We need a lid for a small control housing on top of a robot. It keeps rain out, and it also guides the fibre tether that comes off a reel just ahead.

Take the middle of the housing's rim as datum, x to the rear and y to the robot's right. The rim is 128 mm long in x and 66 mm wide, with M4 threads at (±58, ±27) and a rubber gasket on it. The fibre leaves the reel through an opening between x = -159 and -123 and between y = -33 and 7, a little below the lid, and runs to the rear. That opening must stay clear from above. The reel motor can pull the fibre with up to 16 N.

The lid comes off for wiring work. Sixty a year.

One flat plate can do both jobs, so nothing is bent or added: I laser-cut it from 5052 sheet. Over the housing it matches the 128 by 66 mm rim, with four 4.5 mm holes for the M4 screws.

Ahead of the housing it runs on for 35 mm as a visor that narrows from 66 to 50 mm. The visor ends at x = -99, 24 mm short of the reel's opening. In it is an eye of 18 by 34 mm, from y = -17 to 17. The fibre comes off the reel anywhere across the opening's 40 mm. Over 24 mm of that it runs straight back into the eye; further left, the eye's end draws it in by up to 16 mm. At least 8 mm of metal stays round the eye, thinning to 1 mm at its wall, which is ample for 16 N.

The gasket sets the thickness. The screws are 116 mm apart along the lid, and between them only the plate's stiffness presses the rubber. Stiffness grows with the cube of thickness, so 6 mm is eight times as stiff as 3 mm. All corners have 6 mm radii in plan, so that they don't catch a glove or the fibre. The fibre bends over the eye's upper and lower edges at up to 16 N, and square edges would scrape and nick it. A small round would spare its jacket but not the glass, which loses light and can crack on a bend of a few millimetres' radius. So both edges are milled to a 12 mm radius all round the eye, 2.5 mm deep and 7.3 mm wide on each face, and polished. The polishing also rounds the 1 mm of wall between them to a 1 mm radius. The fibre climbs through the eye at about 20 degrees, and such a round can turn it by 35. The lower round ends 0.7 mm ahead of the rim, so the gasket keeps its flat seat.

The lid's rear upper edge, over which the fibre runs down to the ground, has the same round for 44 mm between its two screws. Straight behind, the robot's rear rail keeps the fibre from falling at more than about 27 degrees. The lid is still 3.5 mm thick at that edge, and with the screws only 54 mm apart it bows less there than along its sides. The edges at the round's foot and ends are broken to 1 mm.

One weak spot stays: where the eye's end draws the fibre in, or where it leans on an end of the rear round in a turn, it can still bend more tightly over a 1 mm edge. The fibre's maker has still to confirm that it bears a 12 mm radius at 16 N.

The model, in FreeCAD:

```python
"""Firing lid."""

import FreeCAD as App
import Part
from FreeCAD import Vector

X, Y, Z = Vector(1, 0, 0), Vector(0, 1, 0), Vector(0, 0, 1)
CLEAR = {2.5: 2.9, 3: 3.4, 4: 4.5, 5: 5.5, 6: 6.6}  # ISO 273 clearance holes


def corners(u, v, about=(0, 0)):
    return [(about[0] + i * u / 2, about[1] + j * v / 2) for i in (-1, 1) for j in (-1, 1)]


FIRING_BOX = (128, 66, 43)
VISOR_OUT = 35
ROUND_R, ROUND_DEPTH = 12, 2.5  # where the fibre bends over the lid; polished, with the edges that are left broken to 1 mm
ROUND_W = (ROUND_R ** 2 - (ROUND_R - ROUND_DEPTH) ** 2) ** 0.5
FIRING_LID_SCREWS = corners(116, 54)


def at_z(spots, z):
    return [(x, y, z) for x, y in spots]


def rods(points, way, d, length):
    return [Part.makeCylinder(d / 2, length, Vector(*p), way) for p in points]


def round_upright(shape, r):
    """A prism along Z with its upright edges rounded."""
    return shape.makeFillet(r, [e for e in shape.Edges if e.BoundBox.ZLength > 1])


def block(xs, ys, zs, r=0):
    """A box between limits, its edges along Z rounded."""
    box = Part.makeBox(xs[1] - xs[0], ys[1] - ys[0], zs[1] - zs[0], Vector(xs[0], ys[0], zs[0]))
    return round_upright(box, r) if r else box


def span(size, middle=0):
    return middle - size / 2, middle + size / 2


def outline(points):
    corner_points = [Vector(u, v, 0) for u, v in points]
    return Part.Face(Part.makePolygon(corner_points + corner_points[:1]))


def rear_round():
    """What comes off the lid's rear upper edge, between the screws; the round lies 0.01 high, so that it crosses the lid's face and doesn't just touch it."""
    x = FIRING_BOX[0] / 2 - ROUND_W
    cut = block((x, x + 9), span(44), (0, 7))
    return cut.cut(rods([(x, -23, 6.01 - ROUND_R)], Y, 2 * ROUND_R, 46))


def make_firing_lid():
    length, width, _ = FIRING_BOX
    near = [(-length / 2 - VISOR_OUT, 8 - width / 2), (-length / 2, -width / 2), (length / 2, -width / 2)]
    # A deep blank has room for the whole round at a narrower eye; what it shares with itself turned over is 6 mm thick and round on both faces
    inset = ROUND_R - ROUND_W
    face = outline(near + [(u, -v) for u, v in near[::-1]])
    face.translate(Vector(0, 0, 6 - 2 * ROUND_R))
    lid = round_upright(face.extrude(Z * (2 * ROUND_R)), 6)
    eye_x, eye_y = (-length / 2 - 26, -length / 2 - 8), span(34)
    lid = lid.cut(block((eye_x[0] + inset, eye_x[1] - inset), span(34 - 2 * inset), (6 - 2 * ROUND_R, 6), 6 - inset))
    rim = [e for e in lid.Edges
           if e.CenterOfMass.z > 5.99
           and eye_x[0] < e.CenterOfMass.x < eye_x[1]
           and eye_y[0] < e.CenterOfMass.y < eye_y[1]]
    lid = lid.makeFillet(ROUND_R, rim)
    lid = lid.common(lid.rotated(Vector(0, 0, 3), X, 180)).removeSplitter()
    lid = lid.cut(block(eye_x, eye_y, (0, 6), 6))  # the tether runs through this eye
    lid = lid.cut(rear_round())
    lid = lid.cut(rods(at_z(FIRING_LID_SCREWS, 0), Z, CLEAR[4], 6))
    return lid.removeSplitter()


result = make_firing_lid()
Part.show(result)
```
